Four of these guide a lift platform through 60 mm, and also carry its upper stop. Measure down from the platform's underside, with the lift lowered.
- Platform: a 25 mm socket, 4 deep, with an M10 countersunk screw from above.
- Fixed tower: a lined bush, 25 mm bore, from 3 to 33. Below it a land with a 26 mm bore runs to 40, and its underside is the stop face. Below that is an open well of 34 mm.
- At the foot: a steel washer, 32 in diameter, on an M8 screw, with a 3 mm rubber ring above it that meets the stop face at the top of the stroke.

Sideways load is 550 N a post when shared, 2.2 kN if one takes it all, at the platform. The links do the lifting. Dusty indoor air, no regular greasing. We build 200 lifts a year, so 800 posts.

The length follows from the stack: 4 in the socket, 40 down to the stop face, 60 of stroke and 3 of rubber make 107 mm.

Raised, the platform stands 63 above the bush. If one post took the whole 2.2 kN, it would see 139 N m, which in a 25 mm bar is about 91 MPa. Plain C45 bears that easily, so alloy steel would buy nothing.

What matters is the running fit. The post is turned, then ground to 24.92, which leaves 0.08 in the bush: close enough to guide, loose enough that four posts don't bind. The ground skin also spares the dry lining. The same diameter fits the platform's socket, so the bar needs no step and can be ground in one pass.

Both ends are chamfered by 0.5. The head is tapped M10, 18 deep; the foot M8, 16 deep.

The part in OpenSCAD (millimetres):

```openscad
// Guide post. Z points up from its foot, so the platform's underside is at z = 103.
// FRAME_Z and POST_STOP_Z are the heights of that underside, lowered, and of the stop face above the floor.

$fn = 96;
eps = 0.01;

LEAD = 0.5;  // lead-in chamfer of bores and pins
PITCH = [[3, 0.5], [4, 0.7], [5, 0.8], [6, 1], [8, 1.25], [10, 1.5], [12, 1], [16, 2]];
STROKE = 60;
FRAME_Z = 130;
POST_D = 25;
POST_SEAT = 4;
BUFFER_T = 3;

// A cylinder with both edges chamfered.
module barrel(d, z0, z1, edge) {
    r = d / 2;
    rotate_extrude()
        polygon([[0, z0], [r - edge, z0], [r, z0 + edge], [r, z1 - edge], [r - edge, z1], [0, z1]]);
}

function drilled_depth(m, depth) = depth + 3 * lookup(m, PITCH);

// A blind tapped hole, down from z = 0, with the tap drill's run-out and point.
module tapped(m, depth) {
    core = (m - lookup(m, PITCH)) / 2;
    deep = drilled_depth(m, depth);
    rotate_extrude()
        polygon([
            [0, eps], [m / 2, eps], [m / 2, -depth], [core, -depth],
            [core, -deep], [0, -deep - core * tan(20)]
        ]);
}

POST_STOP_Z = 90;
POST_RUN = POST_D - 0.08;
POST_L = FRAME_Z + POST_SEAT - POST_STOP_Z + STROKE + BUFFER_T;
POST_TAPS = [[10, 18], [8, 16]];  // head and foot: thread, depth

difference() {
    barrel(POST_RUN, 0, POST_L, LEAD);
    translate([0, 0, POST_L])
        tapped(POST_TAPS[0][0], POST_TAPS[0][1]);
    rotate([180, 0, 0])
        tapped(POST_TAPS[1][0], POST_TAPS[1][1]);
}
```
